Between sprocket and idler, the upper run of a mower's rubber track sags. One roller on each side holds it up.

- The track's inner face is flat for 62 mm to each side of its middle. Two rows of guide horns stand on it, 22 mm high and 48 mm wide over both; they must pass freely.
- The roller's running surface is 100 mm in diameter, set by the track line, and sinks 0.5 mm into the rubber.
- It turns on two sealed 6204 bearings (47 mm outside, 14 mm wide) on a fixed stub axle. Their outer faces are 90 mm apart, and a circlip lies against the outer one.
- Load: 110 N of track; allow 500 N for bounce. Speed: 160 rpm.
- Grit, mud and water reach it.
- Yearly need: 300.

Everything about this roller is round, and 300 a year suit a lathe. I turn it from bar in free-cutting 11SMnPb30, which breaks its chips well while the deep middle groove is cut. The load is far too small to need a stronger steel. Zinc plating protects it.

The groove is 54 mm wide and 52 mm in diameter at its floor. That leaves 3 mm beside the horns and 1.5 mm below their tips. Two treads of 21 mm remain, and the roller's 96 mm length stays on the flat of the track.

The bearing seats are 46.98 mm, so the outer rings are pressed in and turn with the roller. Each seat is 14 mm deep and ends at a shoulder; a 35 mm bore joins them. The end faces are recessed 3 mm, which puts the circlip behind the rim.

The part in build123d (millimetres):

```python
"""Carrier roller."""

import math
from build123d import *

B6204 = (20, 47, 14)
SEAT_6204 = 46.98
ROLLER_R = 50
ROLLER_L = 96
ROLLER_WAIST = 52
ROLLER_GROOVE = 54
ROLLER_DISH = 3
ROLLER_BORE = 35


def path_through(points, close=False):
    """Lines through points (x, y); a third number rounds that corner."""
    spots, marks, edges = [Vector(p[0], p[1]) for p in points], [], []
    for k, (point, spot) in enumerate(zip(points, spots)):
        if len(point) < 3 or not point[2]:
            marks.append((spot, spot))
            continue
        back, on = (spots[k - 1] - spot).normalized(), (spots[(k + 1) % len(spots)] - spot).normalized()
        half = math.radians(back.get_angle(on)) / 2
        reach = point[2] / math.tan(half)
        middle = spot + (back + on).normalized() * (point[2] / math.sin(half) - point[2])
        marks.append((spot + back * reach, middle, spot + on * reach))
    for k, mark in enumerate(marks):
        if len(mark) == 3:
            edges.append(Edge.make_three_point_arc(*mark))
        if close or k + 1 < len(marks):
            edges.append(Edge.make_line(mark[-1], marks[(k + 1) % len(marks)][0]))
    return Wire(edges)


def outline(points):
    """The face inside such a path."""
    area = sum(a[0] * b[1] - a[1] * b[0] for a, b in zip(points, [*points[1:], points[0]]))
    return Face(path_through(points if area > 0 else points[::-1], close=True))


def half_section(points):
    """Points (radius, z) as a face to revolve about z."""
    return Plane.XZ * outline(points)


def turned(points):
    """A piece turned to a half section."""
    with BuildPart() as piece:
        revolve(half_section(points), Axis.Z)
    return piece.part


end, bore = ROLLER_L / 2, SEAT_6204 / 2
face = end - ROLLER_DISH
half = [(ROLLER_WAIST / 2, ROLLER_GROOVE / 2), (ROLLER_R, ROLLER_GROOVE / 2), (ROLLER_R, end - 2), (ROLLER_R - 2, end), (ROLLER_R - 9, end), (ROLLER_R - 9 - ROLLER_DISH, face), (bore + 0.5, face), (bore, face - 0.5), (bore, face - B6204[2]), (ROLLER_BORE / 2, face - B6204[2])]

result = turned(half + [(r, -z) for r, z in half[::-1]])
```
